On a handling robot, the rod of a spring balancer pulls on a pin at the shoulder. This part joins rod and pin.

- Bearing: a sealed cylindrical roller bearing, 40 × 68 × 38 mm, greased through a groove round its outer ring. It swings slowly, and the part must be greasable in place.
- Rod: its M24 × 2 end is 30 mm long, and its shoulder must bear 79 mm from the bearing's axis.
- Pull: up to 10.5 kN along the rod, at every lean of the arm.
- Room, from the bearing's mid-plane: a casting begins 38 mm inboard, and a 62 mm wide pin cap 23 mm outboard. The rim of the shoulder motor's plate comes within 49 mm of the bearing's axis.
- Grinding dust and splashes.
- Quantity: 600 a year.

A round eye with a square neck comes straight out of a C45 block on the mill, without a forging die. The eye is 86 mm across and 44 wide, so it clears the pin cap by 1 mm and the motor's plate by 6 mm. Its 9 mm walls carry 10,500 / (2 × 9 × 41) = 14 MPa of plain tension.

The bearing is pressed into a bore 41 mm deep, against a 3 mm lip that sets its place. Fillets of 16 mm lead from the eye into the 44 mm neck, whose end face takes the rod's shoulder at 79 mm.

The threaded hole doubles as a grease way. It is drilled 37 mm deep, 7 mm past the rod's tip. An M6 nipple in the side opens into that space, and a 5 mm hole leads on through the last 8 mm of metal to the bearing's groove. The nipple is thus on a flat face, clear of the bearing.

The model, in build123d:

```python
"""Rod eye."""

import math
from dataclasses import dataclass, replace
from build123d import *

PITCH = {4: 0.7, 6: 1, 8: 1.25, 10: 1.5, 12: 1.75, 16: 2, 24: 3, 30: 3.5}
HERE = Location()
NEAR = Rot(90, 0, 0)  # z toward -y


def lift(z):
    return Pos(0, 0, z)


class Placed:
    def on(self, place):
        return replace(self, at=place * self.at)

    def places(self, z=0.0):
        return [self.at * Pos(x, y, z) for x, y in self.points]


@dataclass(frozen=True, eq=False)
class Bolts(Placed):
    """A pattern of screws. The tapped piece lies under z = 0 of `at`; the heads bear at z = grip."""

    at: Location
    points: tuple
    d: int
    length: float
    grip: float
    through: float = 0  # thickness of a wall that is tapped right through
    fine: float = 0
    drilled: float = 0  # a grease way that runs on from the thread

    @property
    def pitch(self):
        return self.fine or PITCH[self.d]

    @property
    def core(self):
        return round(self.d - self.pitch + 0.001, 1)

    @property
    def thread_depth(self):
        return self.through or math.ceil(self.length - self.grip + 1.5 * self.pitch)

    @property
    def drill_depth(self):
        return self.through or self.drilled or math.ceil(self.thread_depth + 2 * self.pitch)


@dataclass(frozen=True, eq=False)
class Seat(Placed):
    """A stepped bore under z = 0 of `at`: (diameter, depth) from the mouth inward, with a lead-in."""

    at: Location
    steps: tuple
    lead: float = 1
    points: tuple = ((0, 0),)


@dataclass(frozen=True)
class Ring:
    """Catalogue sizes of a bearing, seal or washer."""

    name: str
    bore: float
    outside: float
    width: float
    grams: float

    @property
    def seat(self):
        return self.outside - PRESS

    @property
    def sliding_seat(self):
        return self.outside + SLIP / 2


PRESS = 0.02  # a shaft over its bore
SLIP = 0.04  # a spigot under its bore
EYE_BEARING = Ring("sealed cylindrical roller bearing SL04 5008 C3", 40, 68, 38, 560)
NIPPLE = Bolts(HERE, ((0, 0),), 6, 5.5, 0)  # DIN 71412 A
EYE_D = 86
EYE_WIDTH = 44
EYE_SEAT = Seat(NEAR * lift(EYE_WIDTH / 2), ((EYE_BEARING.seat, (EYE_WIDTH + EYE_BEARING.width) / 2), (62, EYE_WIDTH)))
EYE_NECK = 79  # from the bearing's axis to the face that takes the rod's shoulder
EYE_THREAD = Bolts(lift(EYE_NECK), ((0, 0),), 24, 30, 0, fine=2)  # with thread lock
EYE_NIPPLE = replace(NIPPLE, at=lift(43) * NEAR * lift(EYE_WIDTH / 2), drilled=14)  # it opens into the foot of the rod's hole
EYE_GREASE_WAY = Seat(EYE_THREAD.at * lift(-EYE_THREAD.drill_depth), ((5, 10),), 0)  # and on from there to the groove in the bearing


def broken(profile):
    """The corners of a profile; one that is given as (r, z, c) is chamfered by c."""
    points = []
    for k, (r, z, *size) in enumerate(profile):
        if not size:
            points.append((r, z))
            continue
        for other in (profile[k - 1], profile[(k + 1) % len(profile)]):
            share = size[0] / math.dist((r, z), other[:2])
            points.append((r + (other[0] - r) * share, z + (other[1] - z) * share))
    return points


def turned(profile, at=HERE, mode=Mode.ADD):
    """Revolves a profile of (r, z) about the z axis of `at`."""
    with BuildSketch(Plane.XZ) as section:
        Polygon(*broken(profile), align=None)
    revolve(at * section.sketch, Axis(at.position, Plane(at).z_dir), mode=mode)


def stepped_hole(steps, lead=0.0):
    """What a stepped hole takes away under z = 0: (diameter, depth) from the mouth inward."""
    profile, top = [(0, 0)] + [(steps[0][0] / 2 + lead, 0)] * bool(lead), lead
    for diameter, depth in steps:
        if depth > top:
            profile += [(diameter / 2, -top), (diameter / 2, -depth)]
            top = depth
    with BuildPart() as hole:
        turned(profile + [(0, -top)])
    return hole.part


def copies(shape, places):
    return [place * shape for place in places]


def tapped(*patterns, lead=0.0):
    add([hole for bolts in patterns for hole in copies(stepped_hole([(bolts.d, bolts.thread_depth), (bolts.core, bolts.drill_depth)], lead), bolts.places())], mode=Mode.SUBTRACT)


def bored(*seats):
    add([hole for seat in seats for hole in copies(stepped_hole(seat.steps, seat.lead), seat.places())], mode=Mode.SUBTRACT)


def rod_eye_outline():
    with BuildSketch() as eye:
        Circle(EYE_D / 2)
        Rectangle(EYE_WIDTH, EYE_NECK, align=(Align.CENTER, Align.MIN))
        fillet(eye.vertices().filter_by(lambda v: 1 < v.Y < EYE_NECK - 1), 16)
    return eye.sketch


with BuildPart() as eye:
    extrude(NEAR * rod_eye_outline(), EYE_WIDTH / 2, both=True)
    bored(EYE_SEAT, EYE_GREASE_WAY)
    tapped(EYE_THREAD, EYE_NIPPLE)

result = eye.part
```
